A hand lever and its links turn on four identical pivots. Each stands on a flat aluminium face; measure outward from that face.

The face has an 8 mm hole, 2.4 mm deep, with an M5 thread behind it. An M5 button-head screw, 25 mm long with a 9.5 mm head, is available. The lever carries a pressed-in plastic bush with an 8 mm bore, 7.5 mm long, including a 1 mm flange of 15 mm diameter towards the face. The lever's inner side must run 5 mm out. It has to turn freely with the screw fully tight.

Worst load is 240 N across the pivot, when tips are pressed on. Motion is slow, through about 66°. Wiping brings ethanol. 800 are needed a year.

"Free with the screw tight" calls for a sleeve that the screw clamps, a little longer than the bush. I turn it from stainless 303 bar, which runs well in a plastic bush.

A spigot 7.96 mm wide and 2 mm long drops into the hole and takes the side load, so the screw only clamps. A 14 mm collar, 3.9 mm thick, seats on the face. With the bush's 1 mm flange between, it stops the lever 4.9 mm out, so at its 5 mm the lever runs 0.1 mm clear of the collar. The journal beyond it is 7.9 mm long for a 7.5 mm bush, which leaves 0.4 mm of end play under the screw head. The bore is 5.2 mm.

The bush sees 240 / (8 x 7.5) = 4 MPa. At the aluminium face the hollow spigot, with a section modulus of 40 mm³, would bend with about 240 x 7.8 / 40 = 47 MPa even without the screw's clamping. Both are low.

The model, in CadQuery:

```python
"""Pivot stud."""

import cadquery as cq

PIN_D = 8
BUSH_L = 7.5
COLLAR_D = 14
COLLAR_T = 3.9
SPIGOT_L = 2
STUD_PLAY = 0.4
STUD_BORE = 5.2
PIN_FIT = 0.04
STUD_L = COLLAR_T + BUSH_L + STUD_PLAY

r, bore = (PIN_D - PIN_FIT) / 2, STUD_BORE / 2

result = (
    cq.Workplane("XY", origin=(0, 0, -SPIGOT_L))
    .circle(r)
    .circle(bore)
    .extrude(SPIGOT_L + STUD_L)
    .union(cq.Workplane("XY").circle(COLLAR_D / 2).circle(bore).extrude(COLLAR_T))
)
```
